This part closes the back of a joint motor, holds the shaft's rear bearing and carries the brake. Datum: the brake's seat, with depth measured into the motor.

- Motor housing: 132 mm outside, 115.05 mm bore, end face at 5 mm; four M4 threads on a 62 mm radius, at 45° and so on.
- Bearing: 40 x 52 x 7 mm, from 1.5 to 8.5 mm deep, bonded in.
- Windings: they begin 9 mm deep, between radii of 44.8 and 54.7 mm.
- Brake: 90 mm across, 10 N m, on three M3 studs at 50 mm radius (0°, 120°, 240°).
- A heat block, with M3 screws at x = -9 and 15, y = 50.5 mm.
- Three motor leads in 5 mm sleeves, at 50 mm radius round 28°.

It also takes the drive board's heat to the housing. 200 a year.

Heat and bearing alignment matter more than strength: 10 N m on a 62 mm radius is only 160 N, shared by four screws. So I turn it from 6061-T6, which conducts well.

A 115 mm spigot, 3 mm long, centres it in the motor housing. The bearing's seat is bored concentric with it, 0.012 mm over size on the radius for retaining compound. The seat is 0.3 mm deeper than the bearing needs, so the ring is bonded where the shaft puts it and tolerances don't load it.

The plate is 8 mm thick inside the spigot and 5 mm at the flange, which leaves 1 mm to the windings. A hub of 30 mm radius, only 1 mm high, lengthens the bearing's seat and stays clear of the windings. The M3 holes for brake and heat block are tapped through. The three lead holes are 6.5 mm apart, so 1.5 mm of metal stays between them.

The model, in CadQuery:

```python
"""Large end shield. z = 0 is the clamp face at the joint's front; the brake's seat, the brief's datum, is at z = 167.1, and depth into the motor runs towards -z."""

import math
import cadquery as cq

BALL_W = 7
BOND = 0.012

SHIELD_SCREWS = 4
STANDOFFS = 3
LEAD_ANGLE = 28
SHIELD_SPIGOT = 3
BRIDGE_X, SINK_FOOT = 3, 9  # the middle of a board's row of transistors, and the heat sink under it
standoff_at, sink_l = 50, 40

half, front_d, bearing_w, step = 7, 5, 20, 4
spline_w, cup_l = 17, 28.6
ball_r = 26
stator_r, stack, winding, motor_r = 57.5, 50, 6.5, 66
shield_t, shield_at, lead_at, lead_way = 8, 62, 50, 5
sink_y = 46
shield_clearance = 4.5  # for M4

# the depths of the drive, from the clamp face (z = 0) inward
face = half + 0.5
retainer_z = face + 0.5
head_z = retainer_z + front_d
bearing_z = head_z + front_d
bearing_end = bearing_z + bearing_w
shoulder_z = bearing_end + step
cup_z = shoulder_z + 1
spline_z = cup_z + cup_l
spline_end = spline_z + spline_w
front_ball = spline_end + 2.5
stack_z = front_ball + BALL_W + 3.5
stack_end = stack_z + stack
shield_z = stack_end + winding + 1
wall_end = shield_z + SHIELD_SPIGOT
brake_z = shield_z + shield_t
rear_ball = brake_z - 1.5 - BALL_W


def polar(r, angle):
    return r * math.cos(math.radians(angle)), r * math.sin(math.radians(angle))


# Where the motor's three leads come through the end shield.
lead_places = [polar(lead_at, LEAD_ANGLE + k * math.degrees((lead_way + 1.5) / lead_at)) for k in (1, 0, -1)]
sink_screws = [(BRIDGE_X + side * (sink_l / 2 - 8), sink_y + SINK_FOOT / 2) for side in (-1, 1)]

hub_z, floor = min(rear_ball, shield_z - 1), rear_ball + BALL_W + 0.3  # the play takes up the tolerances; the ring is bonded where it stands
edge = 0.5  # lead-in chamfer on the square outside corners
seat_r, lip_r = ball_r + BOND, ball_r - 2

# Half the section, as (radius, z)
profile = [
    (seat_r, hub_z + edge), (seat_r + edge, hub_z),
    (ball_r + 4, hub_z),
    (ball_r + 4, shield_z),
    (stator_r - edge, shield_z), (stator_r, shield_z + edge),
    (stator_r, wall_end),
    (motor_r - edge, wall_end), (motor_r, wall_end + edge),
    (motor_r, brake_z - edge), (motor_r - edge, brake_z),
    (lip_r + edge, brake_z), (lip_r, brake_z - edge),
    (lip_r, floor + edge), (lip_r + edge, floor),
    (seat_r, floor),
]

shield = cq.Workplane("XZ").polyline(profile).close().revolve(360, (0, 0, 0), (0, 1, 0))

shield = (
    shield.copyWorkplane(cq.Workplane("XY", origin=(0, 0, brake_z)))
    .polarArray(shield_at, 45, 360, SHIELD_SCREWS).hole(shield_clearance)
    .polarArray(standoff_at, 0, 360, STANDOFFS).hole(3)
    .pushPoints(sink_screws).hole(3)
    .pushPoints(lead_places).hole(lead_way)
)

result = shield
```
